Two of these sit on the hub of a toy snail's shell as ornaments that a hand can spin, but a child may reuse them in other models. The gear must therefore mesh with the block system's 20-tooth, module 1 gear, both on a parallel shaft 28 mm away and at a right angle. In the snail, a cross axle of 4.78 mm with 1.83 mm arms runs through its centre, and two short cross ends of the same section, 8 mm to either side, tie it to the wheel behind. Neighbours stand at 8 mm pitch along the axle. Free holes for 4.8 mm pins are welcome; 200,000 pieces a year.

A spacing of 28 mm less the small gear's 10 mm leaves a pitch radius of 18 mm, so there are 36 teeth. To mesh at a right angle as well, the teeth are bevelled toward both faces and full only in the middle. The gear is 37.5 mm across and 7.8 mm thick, which leaves 0.2 mm to its neighbours.

Acetal is the choice for teeth that may run dry in a child's next model.

Three cross holes in a row take the axle and the two tying ends. Two 4.9 mm pin holes fill the other positions 8 mm from the centre.

Solid, a disc this thick would sink and cool slowly. I recess both faces to a 1.9 mm web with thin cross ribs, and open four windows near the rim. It is injection moulded and parts through its middle, so both halves draw alike.

CAD program (FreeCAD, mm):

```python
"""Large gear."""

import math
import FreeCAD as App
import Part
from FreeCAD import Vector

U = 8.0  # hole pitch
PLAY = 0.2  # between neighbouring blocks
THICK = U - PLAY  # a beam, along its holes
HOLE = 4.9  # the system's pin hole
COUNTERBORE = 6.2
LAND = 0.7  # half length of a pin hole's parallel part, where the pin grips
SEAT = 3.1  # middle of a hole to the floor of its counterbore
AXLE = 4.78  # the system's cross axle
AXLE_ARM = 1.83
GRIP = 0.02  # a cross hole's land, or a stud socket, is so much smaller than what it holds: 10 to 15 N by hand
DRAFT = 0.6
SLOPE = math.tan(math.radians(DRAFT))
O, Z = Vector(0, 0, 0), Vector(0, 0, 1)


def turned(*points):
    """A body of revolution about Z, from (radius, z) points."""
    corners = [Vector(r, 0, z) for r, z in points]
    return Part.Face(Part.makePolygon(corners + corners[:1])).revolve(O, Z, 360)


def pin_hole(seat=SEAT):
    """The system's pin hole through one layer, along Z."""
    r, cb = HOLE / 2, COUNTERBORE / 2
    half = [(r, LAND), (r + (seat - LAND) * 2 * SLOPE, seat)]
    half += [(cb - 0.03, seat), (cb, seat + 1.2), (0, seat + 1.2)]
    return turned(*[(a, -z) for a, z in half[::-1]], *half)


def axle_hole(long=THICK, land=1.0):
    """The system's cross hole through one layer, along Z, with its land."""
    end = long / 2 + 0.3
    flare, r, w = (end - land) * SLOPE, (AXLE - GRIP) / 2, (AXLE_ARM - GRIP) / 2
    side = [(w + flare, -end), (w, -land), (w, land), (w + flare, end)]
    outline = side + [(-y, z) for y, z in side[::-1]]
    corners = [Vector(-(AXLE + 2) / 2, y, z) for y, z in outline]
    arm = Part.Face(Part.makePolygon(corners + corners[:1])).extrude(Vector(AXLE + 2, 0, 0))
    cross = arm.fuse(arm.rotated(O, Z, 90))
    # the seam of the round body lies between the arms
    body = turned((0, -end), (r + flare, -end), (r, -land), (r, land), (r + flare, end), (0, end))
    return cross.common(body.rotated(O, Z, 45))


def bevel_gear(teeth):
    """Module 1 double-bevel teeth on a plain blank."""
    def ring(root, tip, foot, land):
        tooth = [Vector(root, -foot, 0), Vector(tip, -land, 0), Vector(tip, land, 0), Vector(root, foot, 0)]
        return [App.Rotation(Z, 360 * k / teeth).multVec(p) for k in range(teeth) for p in tooth]

    r = teeth / 2
    half = [(1.1, ring(r - 1.25, r + 0.75, 0.98, 0.4)), (2.8, ring(r - 1.9, r - 0.1, 0.9, 0.36)), (THICK / 2, ring(r - 2.5, r - 1.4, 0.8, 0.3))]
    sections = []
    for z, points in [(-z, points) for z, points in half[::-1]] + half:
        corners = [p + Vector(0, 0, z) for p in points]
        sections.append(Part.makePolygon(corners + corners[:1]))
    return Part.makeLoft(sections, True, True)


gear = bevel_gear(36)

# recess on both faces, around the ribs and the bosses
rib = Part.makeBox(30, 0.95, 4, Vector(-15, -0.95 / 2, 0.95))
boss = Part.makeCylinder(3.7, 4, Vector(U, 0, 0.95))
keep = [rib, rib.rotated(O, Z, 90), Part.makeCylinder(3.7, 4, Vector(0, 0, 0.95))]
keep += [boss.rotated(O, Z, turn) for turn in (0, 90, 180, 270)]
recess = Part.makeCylinder(14.1, 4, Vector(0, 0, 0.95)).cut(keep)
gear = gear.cut(recess)
gear = gear.cut(recess.mirror(O, Z))

# windows through the web
square = Part.makeBox(23, 23, 4, Vector(-11.5, -11.5, -2)).rotated(O, Z, 45)
gear = gear.cut(Part.makeCylinder(13.8, 4, Vector(0, 0, -2)).cut(square))

pin = pin_hole()
for y in (U, -U):
    gear = gear.cut(pin.translated(Vector(0, y, 0)))
axle = axle_hole()
for x in (-U, 0, U):
    gear = gear.cut(axle.translated(Vector(x, 0, 0)))

result = gear
Part.show(result)
```
